- Job: the link from shoulder to elbow of a 100 kg robot. Datum: the shoulder axis and the robot's middle plane.
- Shoulder, near side: a reducer's output face 165 mm from the middle plane, 290 mm register, eighteen M16 on a 240 mm circle.
- Shoulder, far side: a bearing of 240 mm bore, 28 mm wide, starting 62 mm from the plane.
- Elbow, 1,050 mm away: a pressed-in shaft of 100 mm, with shoulders 85 mm either side of the plane. The forearm's fork leaves 181 mm of width and a radius of 116 mm.
- The column's cheeks stand 180 mm either side of the plane. To set the zero, an 8 mm gauge pin goes through the arm into the near cheek, 240 mm from the shoulder axis, to the rear and 15° below level, with the arm 30° forward of upright.
- Four lines of 20, 16, 14 and 10 mm run from shoulder to elbow and must be protected.
- It swings from 49° behind upright to 95° forward, with stops at both ends, and others against the neighbouring crank and the tie rod above.
- Peak torque 11,000 N m. A spring balancer pulls the end of the elbow shaft back toward the column with up to 10.7 kN, 343 mm from the middle plane on the near side. 150 a year.

Torque, twist and four protected lines all point to a hollow box, and a cored sand casting makes one in a single piece. Ductile iron is stiff and takes knocks at the stops.

The walls are 8 mm. At 200 mm from the shoulder the box is about 204 by 349 mm; the peak moment left there, 8.9 kN m, gives some 11 MPa. The balancer pulls 295 mm to the side of the box's middle; its 3.2 kN m of side bending and its thrust add some 6 MPa. That makes about 17 MPa in the corner, and ductile iron yields at 250 MPa or more. It tapers toward the elbow, where weight costs the shoulder drive most.

The near hub has a 290 mm recess for the reducer. A 240 mm spigot on the other side takes the bearing. The elbow head is 224 mm round and 170 mm wide, so it clears the fork by 4 mm in radius and 5.5 mm a side.

The lines enter behind the hub and leave through a 144 by 96 mm opening near the elbow. Three pads carry buffers, and a block on top meets the tie rod. A web in the head feeds the elbow's sleeve as it freezes. Four 8.5 mm holes in each side hold the casting for machining.

The model, in CadQuery:

```python
"""Lower arm."""

import math
import cadquery as cq

ARM_L, CRANK_L = 1050, 490  # the two sides of the parallelogram
RANGE_2 = (-49, 95)
FOLD = (50, 150)  # least and greatest angle between crank and lower arm
OVERRUN = 0.5  # degrees from the end of a range to its buffer
ZERO_LEAN = 30
ZERO_PIN = 8
STOCK = 3  # on the machined faces of castings
DRIVE = 0.06
LEAD = 0.5
PITCH = {3: 0.5, 4: 0.7, 6: 1, 8: 1.25, 10: 1.5, 12: 1.75, 16: 2, 20: 2.5, 24: 3}
TAP_DRILL = {3: 2.5, 4: 3.3, 6: 5, 8: 6.8, 10: 8.5, 12: 10.2, 16: 14, 20: 17.5, 24: 21}
LUG_BUFFER = (60, 56, 36)
ARM_BUFFER, ARM_BUFFER_AT = (90, 120, 45), (160, -10, -200)  # under the lower arm
HEEL_R, HEEL_Y, HEEL_STOP = 252, -140, 294  # the buffer behind the lower arm's hub, and the angle at which the column meets it
ZERO_R, ZERO_ANGLE, ZERO_Y = 240, 195, 168  # where the gauge pin goes from lower arm and crank into the cheeks
RV2_OUT = 290
RV2_OUT_PCD = 240
HUB_Y = 165
ARM_ROWS = [(0, -150, 50, -182, 182, 30), (200, -150, 54, -185, 164, 30), (400, -135, 92, -184, 134, 30), (590, -105, 92, -174, 114, 28),
            (760, -86, 86, -157, 103, 26), (915, -82, 82, -135, 98, 24), (ARM_L, -80, 80, -108, 106, 22)]
ARM_WALL, ARM_HUB_D, ARM_HEAD_D, ARM_HEAD_Y = 8, 374, 224, 85
ROD_ROWS = [(0, -30, 30, -46, 46, 6), (75, -30, 30, -25, 62, 6), (118, -62, 62, -5, 92, 8), (230, -62, 62, 20, 132, 8), (600, -62, 62, 20, 132, 8),
            (740, -62, 62, 4, 126, 8), (860, -62, 62, -8, 92, 8), (950, -30, 30, -25, 62, 6), (ARM_L, -30, 30, -46, 46, 6)]
ROD_BUFFER = (335, 150, 90, 26)  # place, length, width, thickness
ELBOW_D = 100
X, Y, Z = cq.Vector(1, 0, 0), cq.Vector(0, 1, 0), cq.Vector(0, 0, 1)
SIDE_VIEW = cq.Plane.XZ()  # draws in x and z; its offsets run toward -y


def polar(r, degrees):
    return r * math.cos(math.radians(degrees)), r * math.sin(math.radians(degrees))


def facing(way, x=0, y=0, z=0):
    """The plane through a point that looks along way."""
    return cq.Plane((x, y, z), Y if abs(way.x) > 0.5 else X, way)


def corners(w, h):
    return [(u * w / 2, v * h / 2) for u, v in ((1, 1), (-1, 1), (-1, -1), (1, -1))]


def oblong(u0, u1, v0, v1, r=0):
    return [(u0, v0, r), (u1, v0, r), (u1, v1, r), (u0, v1, r)]


def both_sides(half):
    """An outline from its upper half."""
    return [*half, *[(p[0], -p[1], *p[2:]) for p in reversed(half)]]


def outline(plane, at, points):
    """A closed wire through corners (u, v) or (u, v, radius), at an offset of a plane."""
    ends = []
    for k, p in enumerate(points):
        here, r = cq.Vector(p[0], p[1]), p[2] if len(p) > 2 else 0
        a, b = ((cq.Vector(q[0], q[1]) - here).normalized() for q in (points[k - 1], points[(k + 1) % len(points)]))
        half = math.acos(max(-1, min(1, a.dot(b)))) / 2
        ends.append((here + a * (r / math.tan(half)), here + (a + b).normalized() * (r / math.sin(half) - r), here + b * (r / math.tan(half))) if r else (here,))
    wire = cq.Workplane(plane).workplane(offset=at).moveTo(ends[0][0].x, ends[0][0].y)
    for k, end in enumerate(ends):
        if k:
            wire = wire.lineTo(end[0].x, end[0].y)
        if len(end) == 3:
            wire = wire.threePointArc((end[1].x, end[1].y), (end[2].x, end[2].y))
    return wire.close()


def prism(plane, points, start, end):
    """Extrudes an outline between two offsets of a plane."""
    return outline(plane, start, points).extrude(end - start)


def disc(plane, d, start, end):
    return cq.Workplane(plane).workplane(offset=start).circle(d / 2).extrude(end - start)


def broken(profile):
    """The corners (r, z) of a turned profile whose points are (diameter, z) or (diameter, z, chamfer)."""
    points, out = [cq.Vector(p[0] / 2, p[1]) for p in profile], []
    for k, p in enumerate(profile):
        near = (points[k - 1], points[(k + 1) % len(points)])
        out += [points[k] + (q - points[k]).normalized() * p[2] for q in near] if len(p) > 2 and p[2] else [points[k]]
    return [(p.x, p.y) for p in out]


def turn(profile, plane=cq.Plane.XY()):
    """Revolves a profile about the normal of a plane."""
    section = cq.Plane(plane.origin, plane.xDir, -plane.yDir)
    return cq.Workplane(section).polyline(broken(profile)).close().revolve(360, (0, 0, 0), (0, 1, 0))


def smooth(rows, count=13):
    """Rows at even steps, on curves through the given ones that never overshoot."""
    rates = [[(v - u) / (b[0] - a[0]) for u, v in zip(a, b)] for a, b in zip(rows, rows[1:])]
    slopes = [rates[0], *([2 * p * q / (p + q) if p * q > 0 else 0 for p, q in zip(a, b)] for a, b in zip(rates, rates[1:])), rates[-1]]
    out = []
    for i in range(count):
        x = rows[0][0] + (rows[-1][0] - rows[0][0]) * i / (count - 1)
        k = max(j for j in range(len(rows) - 1) if rows[j][0] <= x)
        h = rows[k + 1][0] - rows[k][0]
        t = (x - rows[k][0]) / h
        out.append([(1 + 2 * t) * (1 - t) ** 2 * a + t * (1 - t) ** 2 * h * p + t * t * (3 - 2 * t) * b + t * t * (t - 1) * h * q
                    for a, b, p, q in zip(rows[k], rows[k + 1], slopes[k], slopes[k + 1])])
    return out


def sculpt(plane, rows, wall=0):
    """A body through rows of rounded oblongs; with wall, the room inside it."""
    rows, sections = smooth(rows), []
    for k, row in enumerate(rows):
        a, b = rows[max(k - 1, 0)], rows[min(k + 1, len(rows) - 1)]
        sides = [row[i] + wall * math.hypot(1, (b[i] - a[i]) / (b[0] - a[0])) * (1 if i % 2 else -1) for i in range(1, 5)]
        r = min(max(row[5] - wall, 5), (sides[1] - sides[0]) / 2 - 2, (sides[3] - sides[2]) / 2 - 2)
        sections.append(outline(plane, row[0], oblong(*sides, r)).val())
    return cq.Workplane(obj=cq.Solid.makeLoft(sections))


def faced(at, d):
    return disc(at, d, 0, STOCK + 1)


def bored(mouth, d, depth):
    """A fitting bore, with a lead at its mouth."""
    return turn([(0, -depth), (d, -depth), (d, -LEAD), (d + 2 * LEAD, 0), (0, 0)], mouth)


def drilled(places, d, depth, size=0, thread=0):
    """Drills at the points of a workplane, wider as far down as the thread goes."""
    step = [(d, -thread), (size, -thread)] if thread else []
    drill = turn([(0, -depth - 0.3 * d), (d, -depth), *step, (size or d, 1), (0, 1)]).val()
    return places.eachpoint(lambda at: drill.moved(at), True)


def tapped(places, size, depth):
    return drilled(places, TAP_DRILL[size], depth + 3 * PITCH[size], size, depth)


ARM_PAD = facing(Y, 490, 95, 35)  # a pad on the far side, for four of the holes that hold the casting for machining
CLEAT_SEAT = facing(-X, -180, -75, -58)
CLEAT_BOLTS = [(-16, 28), (16, 28)]
ARM_EARTH = cq.Plane((-ARM_HUB_D / 2 - 3, 22, -35), -Y, -X)
DUCT, DUCT_SIZE = cq.Plane.XY(origin=(800, -6, 150)).rotated((0, 25, 0)), (144, 96, 22)  # the harness leaves the lower arm here: the opening's length, width and corners
HUB_BEARING_Y = 62  # a thin ball bearing ties the two hubs together, so that both reducers share every tilting load
ARM_BUFFER_SEAT, ARM_BUFFER_BOLTS = facing(-Z, *ARM_BUFFER_AT), [(0, -30), (0, 30)]
HEEL = SIDE_VIEW.rotated((0, 0, HEEL_STOP - 90 + RANGE_2[0] - OVERRUN))  # its x runs along the face of the rear buffer
HEEL_SEAT = cq.Plane(HEEL.toWorldCoords((HEEL_R, -LUG_BUFFER[2], -HEEL_Y)), Y, HEEL.yDir)
FOLD_SEAT = facing(Z, 164, -28, 175)  # of the buffer that the crank meets
ANVIL_Z = CRANK_L * math.sin(math.radians(FOLD[1] + OVERRUN)) + ROD_ROWS[3][3] - ROD_BUFFER[3]  # what the tie rod's buffer meets
ANVIL_X, ANVIL_Y = (-70, -12), (-44, 40)


def zero_hole(s, link_angle):
    x, z = polar(ZERO_R, ZERO_ANGLE - link_angle)
    return facing(Y * s, x, s * ZERO_Y, z)


def duct_outline(wall):
    length, width, r = DUCT_SIZE
    return [(*at, r + wall) for at in corners(length + 2 * wall, width + 2 * wall)]


outside = (
    sculpt(cq.Plane.YZ(), ARM_ROWS)
    .union(turn([(0, -56), (ARM_HUB_D, -56, 12), (ARM_HUB_D, 156, 14), (RV2_OUT + 36, 158), (RV2_OUT + 30, HUB_Y + 5 + STOCK), (0, HUB_Y + 5 + STOCK)], SIDE_VIEW))
    .union(turn(both_sides([(0, ARM_HEAD_Y + STOCK), (150, ARM_HEAD_Y + STOCK), (156, 82), (ARM_HEAD_D, 82, 12)]), facing(-Y, ARM_L)))
    .union(prism(ARM_PAD, oblong(-120, 120, -46, 150, 16), -9, 0))
    .union(prism(CLEAT_SEAT, oblong(-28, 28, 12, 40, 8), -30, 0))
    .union(disc(ARM_EARTH, 24, -14, 0))
    .union(turn([(0, 40), (256, 40), (256, HUB_BEARING_Y + STOCK), (246, HUB_BEARING_Y + STOCK), (246, HUB_BEARING_Y + 28 + STOCK), (0, HUB_BEARING_Y + 28 + STOCK)], facing(Y)))
    .union(prism(DUCT, duct_outline(9), -100, 0))
    .union(prism(ARM_BUFFER_SEAT, [(*at, 6) for at in corners(ARM_BUFFER[0] + 6, ARM_BUFFER[1] + 4)], -45, 0))
    .union(prism(HEEL, [(140, -LUG_BUFFER[2]), (HEEL_R + 30, -LUG_BUFFER[2]), (HEEL_R + 30, -68, 12), (105, -148)], -2 * HEEL_Y - ZERO_Y, ZERO_Y))
    .union(prism(FOLD_SEAT, oblong(-34, 34, -32, 32, 6), -20, 0))
    .union(prism(cq.Plane.XY(), oblong(*ANVIL_X, *ANVIL_Y, 8), 150, ANVIL_Z))
)

rooms = (
    sculpt(cq.Plane.YZ(), ARM_ROWS, ARM_WALL)
    .union(turn([(0, -110), (216, -110), (216, -44), (ARM_HUB_D - 20, -44, 12), (ARM_HUB_D - 20, HUB_Y - 28, 10), (180, HUB_Y - 28), (180, HUB_Y + 30), (0, HUB_Y + 30)], SIDE_VIEW))
    .union(turn(both_sides([(0, 68), (ARM_HEAD_D - 20, 68, 10)]), facing(-Y, ARM_L)))
    .cut(disc(facing(-Y, ARM_L), ELBOW_D + 36, -100, 100))
    .cut(prism(facing(Z, ARM_L), oblong(-12, 12, -36, 36, 10), 0, ARM_HEAD_D / 2))  # this web feeds the sleeve as it freezes
    .union(prism(cq.Plane.XY(), oblong(625, 765, -42, 42, 40), -205, -100))  # windows: underneath, on top and behind
    .union(prism(DUCT, duct_outline(0), -110, 5))
    .union(prism(cq.Plane.YZ(), oblong(-120, -30, -70, 60, 25), -215, -80))
    .cut(prism(CLEAT_SEAT, oblong(-30, 30, 12, 42, 8), -30, 0))
)

piece = outside.cut(rooms)

# The seat on a shoulder reducer's carrier
hub_face = facing(-Y, y=-HUB_Y - 5)
piece = (
    piece.cut(faced(hub_face, RV2_OUT + 50))
    .cut(turn([(0, -5), (RV2_OUT, -5), (RV2_OUT, -LEAD), (RV2_OUT + 2 * LEAD, 0), (0, 0)], hub_face))
    .cut(tapped(cq.Workplane(hub_face).workplane(offset=-5).polarArray(RV2_OUT_PCD / 2, 0, 360, 18), 16, 34))
)

# head and elbow
for s in (1, -1):
    piece = piece.cut(faced(facing(Y * s, ARM_L, s * ARM_HEAD_Y), 170))
piece = piece.cut(bored(facing(-Y, ARM_L, -ARM_HEAD_Y), ELBOW_D, 2 * ARM_HEAD_Y + 4))

# tooling, cleat and earth
for side in (ARM_PAD, facing(-Y, 490, -145, 35)):
    piece = piece.cut(drilled(cq.Workplane(side).pushPoints(corners(200, 60)), 8.5, 60))
piece = piece.cut(tapped(cq.Workplane(CLEAT_SEAT).pushPoints(CLEAT_BOLTS), 8, 14))
piece = piece.cut(tapped(cq.Workplane(ARM_EARTH), 8, 20))

# spigot
spigot_d = 240 + DRIVE
piece = piece.cut(faced(facing(Y, y=HUB_BEARING_Y + 28), 250))
piece = piece.cut(turn([(spigot_d, 0), (262, 0), (262, 29), (spigot_d - 2 * LEAD - 2, 29), (spigot_d, 28 - LEAD)], facing(Y, y=HUB_BEARING_Y)))

# buffers
piece = piece.cut(tapped(cq.Workplane(ARM_BUFFER_SEAT).pushPoints(ARM_BUFFER_BOLTS), 10, 28))
for seat in (HEEL_SEAT, FOLD_SEAT):
    piece = piece.cut(tapped(cq.Workplane(seat), 10, 28))

# zero
piece = piece.cut(drilled(cq.Workplane(zero_hole(-1, 90 - ZERO_LEAN)), ZERO_PIN, 2 * (ZERO_Y + HEEL_Y) + 3))

result = piece
```
